A server's lid is held shut by a hand lever, and the lever's toe needs something fixed to push against. Please design that piece; 20,000 a year, indoors.

Datum: y = 0 at the toe's rear face with the lever shut, z = 0 at the server's underside, x = 0 in the middle of the lever. The steel floor's top is at z = 1.

The toe is 22 mm wide and spans z = 28.5 to 32.5. It pushes rearwards with up to 140 N. When the lever opens, the toe swings forwards and up, and the space ahead of y = 0 must be free for it.

The piece rises through a slot 17 mm wide in the lever's well, whose floor lies at z = 27 to 28. The slot starts at y = −11.5 and is open at the rear. On the server's floor there is room from y = −56 to 32.

The push acts 29 mm above the floor, so this is a short post that wants to tip backwards. I make it a channel of 1.5 mm galvanised steel from a progressive die, 15 mm wide to pass the 17 mm slot, with a 65 mm foot for spot welds. Tipping about its rear end lifts the front end with only 140 x 29 / 65 = 62 N.

Each side wall rises into a horn with an upright front edge at y = 0, up to z = 31.5. The toe bears on both horns. Ahead of them the walls drop to z = 8, clear of the toe's swing.

The horns are 4 mm long at the top and widen rearwards, as the bending grows downwards. At z = 25 each is 11.2 mm deep and sees 70 N x 5 mm, about 11 MPa. They pass the well's floor within the slot.

CAD program (FreeCAD, mm):

```python
"""Strike. A channel on the floor; the lever's toe bears on the front edges of its two horns, at y = 0."""

import FreeCAD as App
import Part
from FreeCAD import Vector

T = 1  # the server's floor, on which the strike stands
LATCH_PIVOT = (190, 36)
STRIKE_T = 1.5
STRIKE_W = 15
STRIKE_Y = (-35, 30)

top, (y0, y1) = LATCH_PIVOT[1] - 4.5, STRIKE_Y


def rounded_box(width, z, radius):
    """Box from z up to the top, with its two long bottom edges rounded."""
    box = Part.makeBox(width, y1 - y0, top - z, Vector(-width / 2, y0, z))
    edges = [e for e in box.Edges if e.BoundBox.ZMax < z + 0.01 and e.BoundBox.YLength > 1]
    return box.makeFillet(radius, edges)


# Side elevation (y, z), with the foot of the horns rounded
points = [(y0, 0), (y0, 8), (y0 / 2, 8), (0, 16), (0, top), (4, top), (y1, 8), (y1, 0), (y0, 0)]
outline = Part.makePolygon([Vector(-STRIKE_W, y, z) for y, z in points])
profile = Part.Face(outline).extrude(Vector(2 * STRIKE_W, 0, 0))
foot = min(profile.Edges, key=lambda e: e.CenterOfMass.distanceToPoint(Vector(0, 0, 16)))
profile = profile.makeFillet(3, [foot])

# Bent channel, inside bend radius 1.8
outside = rounded_box(STRIKE_W, T, 1.8 + STRIKE_T)
inside = rounded_box(STRIKE_W - 2 * STRIKE_T, T + STRIKE_T, 1.8)
strike = outside.cut(inside).common(profile)

result = strike
Part.show(result)
```
